A servo reads its output angle from a potentiometer below the output gear. This part joins the two, and any looseness in it shows up as an angle error.

Zero is the mouth of the slot in the gear's underside; depths run upward. The slot is 5.2 x 2.9 mm with round ends, 2.8 mm deep, in brass. The potentiometer's shaft is 2.5 mm across with two flats 1.2 mm apart. It enters 2.5 mm deep, and its tip has a 0.3 mm chamfer.

The part goes into the gear first. Then the gear is lowered blind onto the shaft, whose flats may be turned slightly out of line. The torque is only the potentiometer's own drag. Moulded sizes in our shop vary by a few hundredths of a millimetre, and neither joint may have play. We need 100,000 a year.

Both joints must be tight although the sizes scatter, so low ribs do most of the gripping. The key is 2.93 mm wide, and four rounded ribs outside bring it to 2.98 mm in the 2.9 mm slot. Four inside leave 1.12 mm for the 1.2 mm flats. Each is crushed by about 0.04 mm, which needs little force.

That calls for a plastic that gives without cracking: PA6, injection moulded. The drag of a potentiometer is no load for it.

The hole starts as a funnel, 0.4 mm wider a side and sloped at 30 degrees. As the gear comes down, the funnel turns the shaft's flats into line. The upper edge of the key has a 0.3 mm chamfer to enter the slot.

One round end is cut off flat, 2.2 mm from the middle. The gate sits there, and its stub has 0.4 mm of free slot to stand in, so it need not be cut flush.

The model, in build123d:

```python
"""Potentiometer key."""

import math
from build123d import *

LEAD_IN = 0.3
KEY_L, KEY_W, KEY_H, KEY_GRIP, KEY_GATE_X = 5.2, 2.9, 2.8, 0.03, 2.2
KEY_RIB_D, KEY_RIB_X, KEY_CRUSH = 0.6, 0.7, 0.04  # ribs that take up the moulding's scatter
KEY_FUNNEL, KEY_FUNNEL_ANGLE = 0.4, 30  # a side; it turns the shaft's flats into line
POT_SHAFT_D, POT_FLATS = 2.5, 1.2


def flatted_shaft():
    """The end of the potentiometer's shaft, with two flats."""
    with BuildSketch() as section:
        Circle(POT_SHAFT_D / 2)
        Rectangle(POT_SHAFT_D + 1, POT_FLATS, mode=Mode.INTERSECT)
    return section.sketch


def key_hole():
    """The flatted shaft's outline with two ribs on each flat, behind a funnel."""
    with BuildPart() as hole:
        with BuildSketch():
            add(flatted_shaft())
            with GridLocations(2 * KEY_RIB_X, POT_FLATS - 2 * KEY_CRUSH + KEY_RIB_D, 2, 2):
                Circle(KEY_RIB_D / 2, mode=Mode.SUBTRACT)
        extrude(amount=KEY_H)
        with BuildSketch():
            Circle(POT_SHAFT_D / 2 + KEY_FUNNEL)
            Rectangle(KEY_L, POT_FLATS + 2 * KEY_FUNNEL, mode=Mode.INTERSECT)
        extrude(amount=(KEY_FUNNEL + 2 * KEY_CRUSH) / math.tan(math.radians(KEY_FUNNEL_ANGLE)), taper=KEY_FUNNEL_ANGLE)
    return hole.part


with BuildPart() as key:
    with BuildSketch():
        SlotOverall(KEY_L + KEY_GRIP, KEY_W + KEY_GRIP)
        with Locations((KEY_GATE_X, 0)):
            Rectangle(KEY_L, KEY_L, align=(Align.MIN, Align.CENTER), mode=Mode.SUBTRACT)  # room for the gate's stub
    extrude(amount=KEY_H)
    chamfer(key.edges().group_by(Axis.Z)[-1], LEAD_IN)
    with BuildSketch():
        with GridLocations(2 * KEY_RIB_X, KEY_W + 2 * KEY_CRUSH - KEY_RIB_D, 2, 2):
            Circle(KEY_RIB_D / 2)
    extrude(amount=KEY_H - LEAD_IN)
    add(key_hole(), mode=Mode.SUBTRACT)

result = key.part
```
